On the palm of a robotic hand, this piece anchors the flexible hinge strip of the thumb and turns the thumb's tendon towards it. From the middle of the hinge line (x to the wrist, y into the palm, z to the thumb), the strip is 1.2 mm thick, centred on y 0, and reaches back to z -16, with a 29 mm long rib at z -5.2; the palm's face is at y 0.6, in a pocket that runs from x -20.7 to 21.7 and back to z -26.7, its rear corners rounded at 9.1 mm, with M2 threads for 10 mm screws at x -13.6 and 10.5, z -12.3; and a return spring behind the strip, in a hollow of the palm 4.7 mm wide that starts at z -19.5 and goes down to y 5.6, ends on an M1.4 screw at x 0, z -17.2, with its loop at y 3.65; the strip's edge is notched at a radius of 1.9 mm round that screw. The 0.7 mm tendon comes out of the palm's face at x 16.2, z -23.3, at about 45° and 18° askew towards x 14.7, pulls up to 50 N and must leave in the plane x 14.7 over a 3 x 10 mm steel dowel centred at y -4.6, z -16, while the thumb, bevelled at 52° to the hinge plane, closes by 85°. Annual need: 150.

The tendon would cut into plastic at a sharp turn, so it runs over the steel dowel. A 45° turn at 50 N loads the dowel with 2 x 50 x sin 22.5° = 38 N. The dowel is pressed into a reamed 2.98 mm hole from the wrist side. Beyond it the tendon leaves by a slot 1.6 mm wide in the plane x 14.7, so it does not rub sideways as the thumb moves.

I print the piece in PLA, dome up on supports. The dome has a 38 mm radius and, cut by the slope at the hinge, rises to 13.2 mm above the hinge plane, which gives depth for the dowel and a smooth surface in the palm.

Underneath, a recess holds the strip, with a groove for its rib. Studs 5.2 mm across stand through the strip round both screws, so it cannot pull out. A third, taller stud takes the spring screw.

The edge at the hinge slopes at 40°. With the thumb's 52°, that leaves 88° for the 85° swing.

The model, in FreeCAD:

```python
"""Thumb ligament cover."""

import math

import FreeCAD as App
import Part
from FreeCAD import Vector

FIT = 0.2  # room between printed pieces
SEAM = 0.1  # from a hinge to a backstop, and each side of a piece that is pushed into its place
TIGHT = 0.2  # how much a ligament is squeezed by its grooves, studs and covers
HEAD_H = 1.2
SINK_D = 4.1
PASS_D = 2.3
DOWEL_D, DOWEL_L, DOWEL_HOLE = 3, 10, 2.98  # ISO 2338 3x10 and its reamed hole
SPRING_PILOT = 1.15
TENDON_D, TENDON_BORE = 0.7, 1.4
BORE_BEND_R = 6
MITRE_LAND = 0.5  # the bevels' blunt edge
LIG_T = 1.2
FACE = LIG_T / 2
RIB_AT, RIB_W, RIB_H = 5.2, 1.4, 1.5
POST_AT = 17.2
HOOK_D = 3.6
HOOK_HEAD = 3.9
THUMB_SLANT = 9
THUMB_GAP = 0.8
THUMB = App.Placement(Vector(20.6, -18.2, 32.5), App.Rotation(Vector(0, 1, 0), 90 - THUMB_SLANT))
STUD_D = 5.2
THUMB_LIG = (40, 16, 13.5)  # along the hinge, under the cover, under the thumb
THUMB_CLAMP_W = 29
MOUNT_X, MOUNT_L, MOUNT_CORNER, MOUNT_BEVEL = (-20.6, 21.6), 26.6, 9, 40  # thumb ligament cover
MOUNT_DOME_R, MOUNT_TOP = 38, (2, -13.5, -11)
MOUNT_SCREWS, MOUNT_HEAD = [(-13.6, -12.3), (10.5, -12.3)], 6.2
THUMB_HOOK_TOP = 3.4
THUMB_LINE = 14.7  # along the hinge: the cover's window and the thumb's mouth lie in one plane, not askew, so that the tendon touches neither's sides
GUIDE, GUIDE_SUNK = Vector(THUMB_LINE, -4.6, -16), 0.2  # the dowel in the cover over which the tendon turns towards the thumb
GUIDE_LEAD = 4  # so far before that dowel the bore bends into the window's plane
WINDOW_W, WINDOW_DEPTHS, WINDOW_END = 1.6, (5.8, 10), 12  # the slot by which the tendon leaves the cover
ACTUATOR_PITCH = 17.6
ACTUATOR_MIDDLE = -1
ACTUATOR_Y = -6
ACTUATOR_X = [ACTUATOR_MIDDLE + (k - 1.5) * ACTUATOR_PITCH for k in range(4)]
THUMB_ACTUATOR = 1
THUMB_X = ACTUATOR_X[THUMB_ACTUATOR]
WRAP_R = (DOWEL_D + TENDON_D) / 2
IDLER_Z = 9  # in the palm's frame: the dowel in the palm from which the tendon comes


def heading_of(a, b):
    """The unit vector from a to b."""
    return (b - a).normalize()


def bore(a, b, d):
    """A round bar from a to b."""
    return Part.makeCylinder(d / 2, (b - a).Length, a, b - a)


def slab(x0, x1, y0, y1, z0, z1):
    return Part.makeBox(x1 - x0, y1 - y0, z1 - z0, Vector(x0, y0, z0))


def upright(x, z, y0, y1, d):
    """A boss or a hole along y."""
    return bore(Vector(x, y0, z), Vector(x, y1, z), d)


def across(points, x, width):
    """A prism along x, with its middle at x, from an outline of y and z."""
    corners = [Vector(x - width / 2, y, z) for y, z in points]
    return Part.Face(Part.makePolygon(corners + corners[:1])).extrude(Vector(width, 0, 0))


def round_ended(a, b, tip, c, d, run):
    """A slot with straight sides a-b and c-d and a round end through tip, extruded along run."""
    edges = [
        Part.LineSegment(a, b).toShape(),
        Part.Arc(b, tip, c).toShape(),
        Part.LineSegment(c, d).toShape(),
        Part.LineSegment(d, a).toShape(),
    ]
    return Part.Face(Part.Wire(edges)).extrude(run)


def screw_seat(x, y, z, below, above=12):
    """Counterbore, countersink and clearance hole for an M2 screw whose head is at this place."""
    cone = HEAD_H - (PASS_D - 2) / 2
    sink = (SINK_D - PASS_D) / 2
    hole = upright(x, z, y + below, y + cone, PASS_D)
    countersink = Part.makeCone(PASS_D / 2, SINK_D / 2, sink, Vector(x, y + cone, z), Vector(0, -1, 0))
    counterbore = upright(x, z, y + cone - sink, y - above, SINK_D)
    return hole.multiFuse([countersink, counterbore])


def channel(points, run_out=2, bend_r=BORE_BEND_R):
    """A tendon's bore through these three points, with a round bend, carried on past both ends."""
    start, bend, end = points
    way_in, way_out = heading_of(start, bend), heading_of(bend, end)
    start = start - way_in * run_out
    end = end + way_out * run_out
    half = way_in.getAngle(way_out) / 2
    a = bend - way_in * (bend_r * math.tan(half))
    b = bend + way_out * (bend_r * math.tan(half))
    middle = bend + (way_out - way_in).normalize() * (bend_r / math.cos(half) - bend_r)
    path = Part.Wire([
        Part.LineSegment(start, a).toShape(),
        Part.Arc(a, middle, b).toShape(),
        Part.LineSegment(b, end).toShape(),
    ])
    profile = Part.Wire(Part.Circle(start, way_in, TENDON_BORE / 2).toShape())
    return path.makePipeShell([profile], True, False)


def taut(a, ra, b, rb):
    """A line from a round at a to one at b, seen along the hinge: its two ends and its heading. A radius counts positive where its round lies on the line's -y side."""
    run = b - a
    heading = math.degrees(math.atan2(-run.y, run.z) - math.asin((rb - ra) / math.hypot(run.y, run.z)))
    side = App.Rotation(Vector(1, 0, 0), heading).multVec(Vector(0, -1, 0))
    return a - side * ra, b - side * rb, heading


def mitre(angle, gap):
    """What the cover loses on the -y side of the hinge."""
    land, far = ((-FACE - depth, -gap - depth / math.tan(math.radians(angle))) for depth in (MITRE_LAND, 20))
    return across([(0, 20), (0, land[1]), land, far, (far[0], 20)], 0, 60)


def rib_groove(z, width):
    """The groove that a ligament's key rib is pressed into."""
    r = (RIB_W - TIGHT) / 2
    x, bottom = -width / 2, -FACE - RIB_H - FIT
    return round_ended(
        Vector(x, 0, z + r),
        Vector(x, bottom + r, z + r),
        Vector(x, bottom, z),
        Vector(x, bottom + r, z - r),
        Vector(x, 0, z - r),
        Vector(width, 0, 0),
    )


def hook_stud(z, top):
    """It stands in a notch in the ligament's rear edge, and takes the spring's M1.4 screw."""
    return upright(0, z, -FACE - RIB_H - 2 * FIT, top, HOOK_D)


def hook_pilot(z, top):
    return upright(0, z, HOOK_HEAD - 5.6, top, SPRING_PILOT)


def thumb_run():
    """The thumb's tendon runs from a dowel in the palm to the one in the ligament cover, with one easy bend, so that it meets both squarely.
    What it gives is in the palm's frame, in which THUMB is the place of the hinge; GUIDE is in the hinge's frame.
    Gives the run's start, bend and end."""
    up = Vector(0, 0, 1)
    under_rod = Vector(THUMB_X, ACTUATOR_Y, IDLER_Z - WRAP_R)
    _, on_guide, heading = taut(THUMB.inverse().multVec(under_rod), 0, GUIDE, -WRAP_R)
    ahead = App.Rotation(Vector(1, 0, 0), heading).multVec(up)
    bend, end = (THUMB.multVec(on_guide + ahead * z) for z in (-GUIDE_LEAD, 0))
    way = Vector(bend.x - THUMB_X, bend.y - ACTUATOR_Y, 0).normalize()
    idler = under_rod + (way + up) * WRAP_R
    rise = math.asin(heading_of(under_rod, bend).z)
    start = idler + (way * math.sin(rise) - up * math.cos(rise)) * WRAP_R
    return [start, bend, end]


THUMB_RUN = thumb_run()


def make_thumb_ligament_cover():
    x, y, z = MOUNT_TOP
    floor, roof = WINDOW_DEPTHS
    run = [THUMB.inverse().multVec(p) for p in THUMB_RUN]
    outside = [GUIDE + (run[2] - GUIDE) * (1 + TENDON_BORE / 2 / WRAP_R) + heading_of(run[1], run[2]) * ahead for ahead in (0.6, -1)]

    cover = slab(MOUNT_X[0], MOUNT_X[1], FACE - 20, FACE, -MOUNT_L, 0)
    corners = [e for e in cover.Edges if e.BoundBox.YLength > 19 and e.CenterOfMass.z < -MOUNT_L + 0.1]
    cover = cover.makeFillet(MOUNT_CORNER, corners)
    cover = cover.common(Part.makeSphere(MOUNT_DOME_R, Vector(x, y + MOUNT_DOME_R, z)))
    dome = [f for f in cover.Faces if isinstance(f.Surface, Part.Sphere)]
    cover = cover.makeFillet(2, [e for f in dome for e in f.Edges if e.CenterOfMass.z < -0.1])

    cover = cover.cut(mitre(MOUNT_BEVEL, THUMB_GAP))
    cover = cover.cut(slab(-30, 30, -FACE, 5, -THUMB_LIG[1] - SEAM, 1))
    studs = [upright(x, z, -FACE, FACE, STUD_D) for x, z in MOUNT_SCREWS]
    cover = cover.multiFuse(studs + [hook_stud(-POST_AT, THUMB_HOOK_TOP)]).removeSplitter()
    cover = cover.cut(rib_groove(-RIB_AT, THUMB_CLAMP_W + 2 * FIT))
    cover = cover.cut(hook_pilot(-POST_AT, THUMB_HOOK_TOP))

    notch = round_ended(
        Vector(1.5, 0, 0),
        Vector(1.5, 0, -2.3),
        Vector(0, 0, -3.8),
        Vector(-1.5, 0, -2.3),
        Vector(-1.5, 0, 0),
        Vector(0, -10, 0),
    )
    cover = cover.cut(notch)

    # a line that is pushed up the bore slides along the roof and out of the window
    window = [(GUIDE.y, GUIDE.z), (-floor, GUIDE.z + 2), (-floor, 0), (-roof, 0), (-roof, -WINDOW_END)]
    window += [(p.y, p.z) for p in outside]
    cover = cover.cut(across(window, GUIDE.x, WINDOW_W))
    cover = cover.cut(channel(run, 0.5))

    dowel_x = MOUNT_X[1] - GUIDE_SUNK - DOWEL_L
    cover = cover.cut(bore(Vector(dowel_x - 0.5, GUIDE.y, GUIDE.z), Vector(dowel_x + 2 * DOWEL_L, GUIDE.y, GUIDE.z), DOWEL_HOLE))
    for x, z in MOUNT_SCREWS:
        cover = cover.cut(screw_seat(x, -MOUNT_HEAD, z, 8))
    return cover


result = make_thumb_ligament_cover()
Part.show(result)
```
